A drone's payload tray hangs from two round rails, by one hanger near each end. Users slide the tray along to balance their load, so the hanger must grip wherever it is set, and let go with hand tools.

Datum: midway between the rails, at the height of their axes. The rails are 10 mm in diameter, 30 mm to each side. The tray's upper face is 47 mm below. Two M3 screws come up through the tray, 10 mm to each side of the middle. Instruments stand on the tray between the two hangers, so keep the piece short along the rails.

Tray, battery and payload weigh 1.9 kg. In a 3 g landing with the load at one end, a single hanger may have to carry all 56 N. Yearly need: 200.

Two struts run straight from the rails to the tray screws and form a V, 7 mm thick along the rails. Each strut leans 25° and is 10 mm wide. With 56 N on the hanger it carries 31 N. At its weakest section, beside slit and screw hole, that is below 1 MPa, so sintered PA12 is ample.

For the grip, each rail passes through a ring with a 3 mm wall. A 1.2 mm slit opens the ring and runs down the strut to 22 mm from the rail's axis, which makes two springy legs. An M2.5 screw across them, 10 mm down the strut from the rail's axis, pinches the ring shut. Slackened, it slides.

The foot is stepped: 11 mm long at the tray, then 9, then 7 where the struts join. The lower steps leave at least 2.5 mm of nylon beside the heat-set inserts for the tray's screws.

The piece is printed flat, so that the struts' pull stays within the layers.

The model, in FreeCAD:

```python
"""Tray hanger. A V that is pinched on both rails and stands on the tray with a stepped foot."""

import math

import FreeCAD as App
import Part
from FreeCAD import Vector

M3 = 3
CLEAR_M2_5 = 2.7
INSERT_L, INSERT_WALL = 4, 0.5
LEAD_IN = 0.5
RAIL_D = 10
RAIL_Y = 30
RAIL_Z = 229
RING_D, SLIT = 16, 1.2
TRAY_T = 2
TRAY_Z = 180
TRAY_TOP = TRAY_Z + TRAY_T
YOKE_T = 7
STRUT_W = 10
STRUT_LEAN = 25
STRUT_SLIT_L = 22
STRUT_PINCH_AT = 10
YOKE_STEPS, YOKE_SCREW_Y = ((11, 36, 2.5), (9, 35, 5), (7, 34, 9)), 10  # along, across, height above the tray


def block(along, across, z0, z1):
    """A box centred on the z axis, from z0 to z1."""
    return Part.makeBox(along, across, z1 - z0, Vector(-along / 2, -across / 2, z0))


def insert_holes(d, z, at):
    """Seats for heat-set inserts, up from z, with room for the screw's tip."""
    holes = []
    for x, y in at:
        holes.append(Part.makeCylinder(d / 2 + INSERT_WALL, INSERT_L, Vector(x, y, z)))
        holes.append(Part.makeCylinder((d + 0.2) / 2, INSERT_L + 1, Vector(x, y, z)))
    return holes


foot_z = TRAY_TOP - RAIL_Z
strut_l = (-foot_z - YOKE_STEPS[1][2]) / math.cos(math.radians(STRUT_LEAN))

# One strut with its ring, upright with the rail's axis along x through the origin
along_rail = Vector(-1, 0, 0)
ring = Part.makeCylinder(RING_D / 2, YOKE_T, Vector(YOKE_T / 2, 0, 0), along_rail)
strut = ring.fuse(block(YOKE_T, STRUT_W, -strut_l, 0)).removeSplitter()

bore_r = RAIL_D / 2
strut = strut.cut([
    Part.makeCylinder(bore_r, 2 * YOKE_T, Vector(YOKE_T, 0, 0), along_rail),
    # Chamfers at both mouths of the bore
    Part.makeCone(bore_r + LEAD_IN, bore_r - LEAD_IN, 2 * LEAD_IN, Vector(YOKE_T / 2, 0, 0), along_rail),
    Part.makeCone(bore_r - LEAD_IN, bore_r + LEAD_IN, 2 * LEAD_IN,
                  Vector(-YOKE_T / 2 + 2 * LEAD_IN, 0, 0), along_rail),
])
strut = strut.cut(block(YOKE_T, SLIT, -STRUT_SLIT_L, 0))
strut = strut.cut(Part.makeCylinder(CLEAR_M2_5 / 2, STRUT_W,
                                    Vector(0, -STRUT_W / 2, -STRUT_PINCH_AT), Vector(0, 1, 0)))

strut.Placement = App.Placement(Vector(0, RAIL_Y, 0),
                                App.Rotation(Vector(1, 0, 0), -STRUT_LEAN))  # z runs up the strut, y outward
struts = [strut, strut.rotated(Vector(0, 0, 0), Vector(0, 0, 1), 180)]

steps = [block(along, across, foot_z, foot_z + height) for along, across, height in YOKE_STEPS]
part = steps[0].multiFuse(steps[1:] + struts).removeSplitter()
part = part.cut(insert_holes(M3, foot_z, [(0, YOKE_SCREW_Y), (0, -YOKE_SCREW_Y)]))

result = part
Part.show(result)
```
